Two steel plates, 400 mm wide and 320 mm deep, face each other and measure a wafer between them. A spacer on the left and one on the right keep them apart.

- Gap between the plates: 3 mm, equal everywhere; it is the gauge's reference.
- From the plates' centre, M8 bolts pass at (±180, ±125).
- The plates are aligned by 6 mm dowels at (−180, −60) and (180, 60), which must not be disturbed.
- The wafer enters from the front; its rim comes to x = ±150.
- The upper plate weighs 31 kg, and each bolt clamps with about 10 kN.
- Clean, dry air; no coating that could wear or creep.
- Needed: 24 a year, left and right together.

The thickness is the whole job, so the piece is a flat strip ground to 3 mm. A strip along the plate's full 320 mm supports it better than washers at the bolts. At 40 mm wide and centred on x = 180 it ends 10 mm outside the wafer's rim and flush with the plates' edge.

Two bolts press 20 kN on about 12,500 mm², or 1.6 MPa, which shortens 3 mm of steel by 0.02 µm. Stainless 304 needs no coating, so the ground faces themselves touch the plates.

Each strip has 9 mm holes for the bolts and 6.6 mm holes at both dowel places, though only one dowel passes through it. With the holes symmetrical, one piece fits left and right. The dowels pass with play and go on aligning the plates alone. Outline and holes are laser-cut before grinding, which also removes the laser's burr. Grinding leaves a fine burr of its own round edges and holes; it is stoned off flat, as it could hold the plates apart.

The part in CadQuery (millimetres):

```python
"""Gauge spacer."""

import cadquery as cq


def grid_of(dx, dy, centre=(0, 0)):
    return [(centre[0] + i * dx / 2, centre[1] + j * dy / 2) for i in (-1, 1) for j in (-1, 1)]


CLEAR = {2.5: 2.9, 3: 3.4, 4: 4.5, 5: 5.5, 6: 6.6, 8: 9}
GAUGE_GAP = 3
GAUGE_PLATE = (400, 320)
GAUGE_BOLTS, GAUGE_DOWELS, GAUGE_SPACER = grid_of(360, 250), ((-180, -60), (180, 60)), 40


def make_gauge_spacer():
    """The origin is the middle of the strip's underside, 180 mm left or right of the plates' centre."""
    return (
        cq.Workplane("XY")
        .box(GAUGE_SPACER, GAUGE_PLATE[1], GAUGE_GAP, centered=(True, True, False))
        .edges("|Z")
        .fillet(8)
        .faces(">Z")
        .workplane(origin=(0, 0, GAUGE_GAP))
        .pushPoints([(0, y) for x, y in GAUGE_BOLTS if x > 0])
        .hole(CLEAR[8])
        .faces(">Z")
        .workplane(origin=(0, 0, GAUGE_GAP))
        .pushPoints([(0, y) for _, y in GAUGE_DOWELS])
        .hole(6.6)
    )


result = make_gauge_spacer()
```
